Please design the seal between a plastic cable cap and the flat top of a motor. Origin: middle of the cap's front edge, x forward.

The cap's foot is 33 long and 34 wide with 1 mm corners, and its walls are 2 mm thick. The cable leaves through an arch in the middle of the front wall, 9.2 mm wide at the foot; a rubber bush fills it, level with the foot. The cap stands on the metal on its own stops, 0.8 mm high: two of 4.6 mm diameter at (-12.5, ±12), two of 2.4 mm at (-5, ±9).

These must reach the metal through the seal:
- a grommet rim, 5.6 x 15.2 mm, at (-24.3, 0)
- an earth tag, 5.5 mm across, at (-23, 12), with a tail 3 mm wide that lies flat toward the front and the middle, as far as x = -19.7, and then bends up
- a cable support, 6 x 6.1 mm, at (-7.2, 0), with a moulding stub up to 0.6 mm long on one side

The metal has a joint across it at x = -30, which leaks. A rib in the cap, 1.2 mm wide, presses down at x = -28.8. Water jets, 95 °C, 50,000 a year.

Flat faces and fixed stops call for a flat sheet. Silicone stands 95 °C for years and is soft enough for a plastic cap to squeeze. At 1 mm over stops of 0.8 mm it is squeezed by a fifth. A steel-rule die cuts outline and openings in one stroke.

The outline is the cap's foot, so the walls press along its edge, and in the arch the cable's bush does. Grommet and earth tag share one window, 9.4 x 30 mm, centred at x = -23.2; two windows would leave a thin strip between them that seals nothing.

The window's rear edge lies at x = -27.9, which keeps 2.1 mm of sheet on the metal ahead of the joint. The cap's rib presses exactly there, so water from the joint stays out.

The support's window is 6.3 x 7.7 mm, with 0.8 mm each side for the stub, so the support can go in either way round. The stops' holes are 0.3 mm larger than the stops.

The model, in OpenSCAD:

```openscad
// Cap gasket.

$fn = 96;

GASKET_T = 1;
STOP_PLAY = 0.3;
CAP_L = 33;
CAP_W = 34;
CAP_R = 1;
CAP_SCREW = [-12.5, 12];
CAP_RIB_T = 1.2;
GRIP_X = -7.2;
GRIP_PITCH = 4.8;
JAW_W = 6.1;
// two collars and two feet stand on the housing
CAP_STOP_D = 4.6;
CAP_FOOT_D = 2.4;
CAP_FOOT = [-5, 9];
// in the cap's gasket
WINDOW_X = -23.2;
WINDOW = [9.4, 30];
GATE_ROOM = 0.8;  // in the gasket, each side of the saddle, for the stub of its gate
JAW_L = GRIP_PITCH + CAP_RIB_T;
SADDLE_WINDOW = [JAW_L + STOP_PLAY, JAW_W + 2 * GATE_ROOM];
CAP_SCREWS = [for (side = [1, -1]) [CAP_SCREW[0], side * CAP_SCREW[1]]];
CAP_FEET = [for (side = [1, -1]) [CAP_FOOT[0], side * CAP_FOOT[1]]];

module rounded_rectangle(size, r) {
    offset(r = r)
        square([size[0] - 2 * r, size[1] - 2 * r], center = true);
}

module holes(places, d) {
    for (p = places)
        translate(p)
            circle(d = d + STOP_PLAY);
}

module gasket() {
    linear_extrude(height = GASKET_T)
        difference() {
            translate([-CAP_L / 2, 0])
                rounded_rectangle([CAP_L, CAP_W], CAP_R);
            translate([WINDOW_X, 0])
                rounded_rectangle(WINDOW, 2);
            translate([GRIP_X, 0])
                rounded_rectangle(SADDLE_WINDOW, 0.5);
            holes(CAP_SCREWS, CAP_STOP_D);
            holes(CAP_FEET, CAP_FOOT_D);
        }
}

gasket();
```
